- Job: gives a hand-turned swivel arm a firm stop every 45°, without play.
- Datum: swivel axis, and the end face of the fixed neck on which the part sits. The neck is 56 mm across with a 39 mm bore; a 38 mm shaft turns inside.
- Neck holes: four M3 threads and four 4 mm pin holes alternate every 45° on a 47.5 mm circle, the first 22.5° from a stop.
- A 7 mm round bolt comes in radially, its axis 5 mm above the neck. Its end is a wedge of 6° a side, 5.8 mm wide at the tip, which stands 23 mm from the axis when seated and 30.4 mm when drawn.
- A friction lining rests on top, 6 mm above the neck, pressed with 1,300 N. It is 2 mm thick and cut away at the bolt, at the screws' heads, which stand 1.65 mm above the plate, and at the pins, which stand 1.5 mm above it.
- The surrounding chamber turns and is 57 mm across.
- Load: 32.4 N m either way. Dry, behind seals. 200 a year.

At the bolt's mean contact radius of 25.4 mm, 32.4 N m makes 1,280 N. The wedge touches over only about 10 mm² of flank, so the pressure is near 125 MPa and repeats at every stop. That calls for a hard plate: 420 stainless at 50 HRC.

The blank is laser cut from 6 mm plate with stock left in the notches. The flanks are then milled before hardening, because they set the arm's angle.

Eight notches taper 6° a side to match the wedge. Their root lies at 21.5 mm, 1.5 mm short of the bolt's tip, so the flanks always seat first. Root corners have a 1.25 mm radius, and 2 mm of ring remains inside them.

Screw and pin holes sit midway between notches, where the plate is widest. The four pins take the torque at 1,360 / 4 = 340 N each. The outside is 55.6 mm, 0.7 mm clear of the chamber all round.

The model, in build123d:

```python
"""Notch plate."""

import math
from build123d import *

RECESS_D = 57
HOUSING_NECK_BORE = 39
PLATE_D, PLATE_T, NOTCHES, NOTCH_ROOT_R, NOTCH_CORNER = 55.6, 6, 8, 21.5, 1.25
PLATE_PCD = 47.5
PLATE_PIN = (4, 14)
BOLT_TIP_X = -23
BOLT_TIP_W = 5.8
BOLT_WEDGE = 6
CLEARANCE = {3: 3.4, 4: 4.5}


def slant(degrees):
    """The unit vector in the xy plane at that angle from +x."""
    return Vector(math.cos(math.radians(degrees)), math.sin(math.radians(degrees)), 0)


Z = Vector(0, 0, 1)
NOTCH_ANGLES = [k * 360 / NOTCHES for k in range(NOTCHES)]
PLATE_SCREW_SPOTS = [slant(a + 180 / NOTCHES) * PLATE_PCD / 2 for a in NOTCH_ANGLES[::2]]
PLATE_PIN_SPOTS = [slant(a + 180 / NOTCHES) * PLATE_PCD / 2 for a in NOTCH_ANGLES[1::2]]


def wedge(r):
    """Half the width of the bolt's wedge, and of a notch, at that radius."""
    return BOLT_TIP_W / 2 + (r + BOLT_TIP_X) * math.tan(math.radians(BOLT_WEDGE))


def notched_ring(play=0):
    """The notch plate's outline, with that much more room in each notch."""
    root, rim = NOTCH_ROOT_R - play, RECESS_D / 2
    with BuildSketch() as notch:
        Polygon((root, -wedge(root) - play), (rim, -wedge(rim) - play), (rim, wedge(rim) + play), (root, wedge(root) + play), align=None)
        fillet(notch.vertices().group_by(Axis.X)[0], NOTCH_CORNER + play)
    with BuildSketch() as ring:
        Circle(PLATE_D / 2)
        Circle(HOUSING_NECK_BORE / 2, mode=Mode.SUBTRACT)
        with PolarLocations(0, NOTCHES):
            add(notch.sketch, mode=Mode.SUBTRACT)
    return ring.sketch


with BuildPart() as plate:
    extrude(notched_ring(), PLATE_T, Z)
    with Locations(*PLATE_SCREW_SPOTS):
        Hole(CLEARANCE[3] / 2)
    with Locations(*PLATE_PIN_SPOTS):
        Hole(PLATE_PIN[0] / 2)

result = plate.part
```
